- Body of a handled rope ascender. It links a climber's lanyard and foot loop to a toothed cam that pins the rope against it.
- Datum: cam axle; x right, y up the rope.
- Axle: 6 mm, held at both ends of a 14.8 mm sleeve.
- Cam: 11 mm thick, 56 mm sweep radius, hub 13.6 mm long and 11.5 mm across. Rope of 8 to 13 mm enters from the front and bears 47.5 mm left of the axle.
- A catch and a spring leg bear on a flat 9.5 mm from the axle, square to a line 26.5° above x and reaching 18 mm down from it.
- Attachments: at the bottom, a 13 mm pin and an 8 mm screw link; at the top, a carabiner round the rope.
- Loads: 4 kN down at either bottom attachment; 5.3 kN spreading rope and axle apart.
- A gloved hand needs 80 by 30 mm.
- Room: 210 by 100 by 27 mm.
- Mud, sweat, sea air. 30,000 a year.

The rope must enter from the front, so the head is an open hook and its back plate bends. With 15 mm between the walls, the 5.3 kN acts 9.5 mm in front of the middle of a 4 mm plate: 50 N m. About 45 mm of plate is left beside the top hole, so the bending stress is 420 MPa. Only a strong alloy bears that, and I take 7075-T6.

Channel and ear are forged solid with 3° of draft, then milled out after hardening, so that quenching can't warp them. The ear holds the axle's front end, and its inner wall is the flat for catch and spring. Edges on the rope's path are rounded to 1 mm.

Spine and limb enclose the hand. The 16 mm hole sits almost under the rope. The link's hole is 11.5 mm, which keeps a 4.2 mm rim. Four 6 mm holes in the limb give a moulded grip something to lock into.

The model, in CadQuery:

```python
"""Frame. The cam axle stands at AXLE, not at the origin; z runs from the plate's back to the front."""

import cadquery as cq
from math import cos, radians, sin, tan


def polar(length, angle):
    return cq.Vector(length * cos(radians(angle)), length * sin(radians(angle)))


HEIGHT, SHEET, EDGE_R, DRAFT = 190, 4, 1, 3  # the folds' outlines are given at the back, and lean in by the draft
CHANNEL_W = 15  # inside, also of the ear
MIDDLE, FRONT = SHEET + CHANNEL_W / 2, 2 * SHEET + CHANNEL_W
AXLE, AXLE_D = cq.Vector(51.5, 159.5), 6
EAR_ANGLE, EAR_WALL, EAR_R = 26.5, 9.5, 6  # the inside of the ear's wall from the axle, and its corners
LEAN = tan(radians(DRAFT))
TOP = cq.Plane((0, HEIGHT, 0), (1, 0, 0), (0, 1, LEAN))
LAP = 4  # how far each fold reaches into the plate
PLATE = [
    (13, 132, 10), (3.5, 116, 10), (3.5, 104, 100), (-4, 16, 16), (10.5, 1, 28), (34, 1, 28),
    (61, 26, 70), (81.5, 80, 110),  # limb inside the grip
    (83.5, 126.5, 20), (70.5, 138.5, 6), (69.5, 146, 4), (57, 149.5, 5), (36, HEIGHT + 1, 0), (13, HEIGHT + 1, 0),
]
OPENING = [
    (73, 133, 19), (44.5, 133, 24), (17.5, 115, 54), (6.5, 42, 14),
    (27, 27.5, 18), (42, 27, 12), (56.5, 62, 100), (62, 87, 10), (70.5, 103, 15),  # edge inside the grip
]
LIP_PLAN = [(-10, 116.5, 0), (22.5, 129, 5), (23, 150, 60), (36.5, HEIGHT, 12.5), (-10, HEIGHT, 0)]
EAR_PLAN = [(61, 197, 0), (40, 153.5, 6), (68, 147.5, 7), (85, 156, 0)]
CHANNEL = (cq.Plane((MIDDLE, AXLE.y, MIDDLE), (-1, 0, 0), (0, 1, 0)), LIP_PLAN, [(LIP_PLAN[:2], 11.5, 11, 30, 15)])
EAR = (cq.Plane(AXLE + polar(EAR_WALL - CHANNEL_W / 2, EAR_ANGLE) + cq.Vector(0, 0, MIDDLE), polar(1, EAR_ANGLE), polar(1, EAR_ANGLE - 90)),
       EAR_PLAN, [(EAR_PLAN[:2], 7, 11, 5, 0), (EAR_PLAN[1:], 11.5, 11, 45, 0)])
KEY_HOLES = [(72, 88), (67, 68), (59, 47), (49, 26)]  # drilled like the axle's, they key the grip
BIG_HOLE, BIG_D = (12, 22), 16
SMALL_HOLE, SMALL_D = (24, 11), 11.5
TOP_HOLE, TOP_D = (40.5, 178), 15
RIM_R = 0.6  # milled edges that the rope doesn't run over are only tumbled round
OVAL, OVAL_L, OVAL_W, OVAL_ANGLE = (19.5, 175.5), 20, 15, 75  # through both walls of the channel
PLAY = 0.1


def rounding(before, corner, after):
    """The two ends of the arc that rounds a corner."""
    point = cq.Vector(*corner[:2])
    back = (cq.Vector(*before[:2]) - point).normalized()
    ahead = (cq.Vector(*after[:2]) - point).normalized()
    reach = corner[2] / tan(back.getAngle(ahead) / 2)
    return point + back * reach, point + ahead * reach


def outline(sketch, corners):
    """Draws the closed outline of a list of corners."""
    count = len(corners)
    ends = [rounding(corners[i - 1], corners[i], corners[(i + 1) % count]) for i in range(count)]
    sketch = sketch.moveTo(ends[0][1].x, ends[0][1].y)
    for (start, end), corner in zip(ends[1:] + ends[:1], corners[1:] + corners[:1]):
        sketch = sketch.lineTo(start.x, start.y)
        if corner[2]:
            sketch = sketch.tangentArcPoint(end, relative=False)
    return sketch.close()


def beyond(plane):
    """The room on the far side of a plane."""
    return cq.Workplane(plane).rect(4 * HEIGHT, 4 * HEIGHT).extrude(2 * HEIGHT)


def frame_plate():
    plate = outline(outline(cq.Workplane(), PLATE), OPENING)
    for centre, d in ((BIG_HOLE, BIG_D), (SMALL_HOLE, SMALL_D)):
        plate = plate.moveTo(*centre).circle(d / 2)
    return plate.extrude(SHEET).cut(beyond(TOP)).edges("<Z or >Z").fillet(EDGE_R)


def curl(fold, width, radius):
    """A bar along a fold, rounded on its outer side."""
    flat = width / 2 - radius
    bar = cq.Workplane(fold[0]).moveTo(-2 * FRONT, -width / 2).lineTo(flat, -width / 2)
    if flat:
        bar = bar.tangentArcPoint((width / 2, -flat), relative=False).lineTo(width / 2, flat)
    return (
        bar.tangentArcPoint((flat, width / 2), relative=False)
        .lineTo(-2 * FRONT, width / 2)
        .close()
        .extrude(3 * FRONT, both=True)
    )


def fold_stock(fold):
    """A fold's outline with its run-outs, before its outer side is rounded."""
    plane, plan, runs = fold
    stock = cq.Workplane()
    for corners, knee, radius, slope, blend in runs:
        path = cq.Workplane().moveTo(*corners[0][:2])
        if len(corners) > 2:
            start, end = rounding(*corners)
            path = path.lineTo(start.x, start.y).tangentArcPoint(end, relative=False)
        path = path.lineTo(*corners[-1][:2]).wire()
        foot = [(knee / tan(radians(slope)), 0, 0)]
        if blend:
            toe = (knee - SHEET) / tan(radians(slope))
            end = toe + blend * tan(radians(slope / 2)) + PLAY
            foot = [(end + 2 * SHEET, 0, 0), (end, SHEET - PLAY, 0), (toe, SHEET - PLAY, blend)]
        origin = cq.Vector(*corners[0][:2])
        along = (cq.Vector(*corners[1][:2]) - origin).normalized()
        section = cq.Workplane(cq.Plane(origin, along.cross(cq.Vector(0, 0, 1)), along * -1))
        profile = [(-2, 0, 0), *foot, (-knee * LEAN, knee, radius), (-FRONT * LEAN, FRONT, 0), (-2, FRONT, 0)]
        stock = stock.union(outline(section, profile).sweep(path, transition="transformed"))
    lap = cq.Plane(plane.origin - plane.xDir * LAP, normal=cq.Vector(0, 0, LEAN) - plane.xDir)
    stock = stock.cut(beyond(lap)).union(outline(cq.Workplane(), plan).extrude(FRONT + 1, taper=DRAFT))
    if fold is EAR:
        stock = (
            stock.cut(beyond(TOP))
            .faces(">Y")
            .edges("%LINE")
            .filter(lambda e: e.Center().z > SHEET)
            .sort(lambda e: e.Center().x)[0]
            .fillet(2 * EDGE_R)
        )
    return stock


def under_lip(fold, height):
    """The room up to this height on the plate's side of a fold."""
    return (
        cq.Workplane(fold[0])
        .moveTo(1 - LAP - HEIGHT / 2, height - MIDDLE - HEIGHT / 2)
        .box(HEIGHT, HEIGHT, HEIGHT)
    )


def forged_fold(fold):
    """A fold as it leaves the dies, still solid."""
    corner = cq.Vertex.makeVertex(*fold[1][1][:2], FRONT + 1)
    return (
        fold_stock(fold)
        .intersect(curl(fold, FRONT, MIDDLE))
        .cut(under_lip(fold, SHEET / 2))
        .edges()
        .sort(lambda e: e.distance(corner))[0]
        .fillet(EDGE_R)
    )


def milled_fold(fold, radius, edge):
    corner = cq.Vertex.makeVertex(*fold[1][1][:2], MIDDLE)
    return (
        forged_fold(fold)
        .cut(curl(fold, CHANNEL_W, radius))
        .cut(under_lip(fold, MIDDLE))
        .edges()
        .sort(lambda e: e.distance(corner))[0]
        .fillet(edge)
    )


def oval_pocket():
    """Sunk into the solid channel from the back; milling the channel takes its floor away."""
    return (
        cq.Workplane()
        .pushPoints([OVAL])
        .slot2D(OVAL_L, OVAL_W, OVAL_ANGLE)
        .extrude(2 * SHEET, taper=DRAFT)
        .edges(">Z")
        .fillet(SHEET - 1)
    )


def with_top_holes(parts):
    """Joins the plate and its folds, and sinks the ovals from both sides and the top hole from the front."""
    oval = oval_pocket()
    frame = cq.Workplane()
    for part in parts:
        frame = frame.union(part)
    frame = (
        frame.cut(oval)
        .cut(oval.mirror("XY", (0, 0, MIDDLE)))
        .cut(cq.Solid.makeCone(TOP_D / 2, TOP_D / 2 + FRONT * LEAN, FRONT, cq.Vector(*TOP_HOLE, 0)))
    )
    return frame.newObject(top_rims(frame, 0) + top_rims(frame, FRONT)).fillet(EDGE_R)


def top_rims(frame, z):
    """The edges of the top holes in the frame's flat face at this height."""
    face = frame.faces("|Z").filter(lambda f: abs(f.Center().z - z) < PLAY).sort(lambda f: f.Area())[-1]
    centres = [cq.Vector(*c, z) for c in (OVAL, TOP_HOLE)]
    return [e for e in face.edges().vals() if min((e.positionAt(0.5) - c).Length for c in centres) < OVAL_L / 2 + PLAY]


walls = with_top_holes([frame_plate(), milled_fold(CHANNEL, CHANNEL_W / 2, EDGE_R), milled_fold(EAR, EAR_R, RIM_R)])
result = (
    walls.newObject(top_rims(walls, SHEET) + top_rims(walls, FRONT - SHEET))
    .fillet(RIM_R)
    .cut(cq.Workplane().pushPoints([*KEY_HOLES, AXLE]).circle(AXLE_D / 2).extrude(2 * FRONT, both=True))
)
```
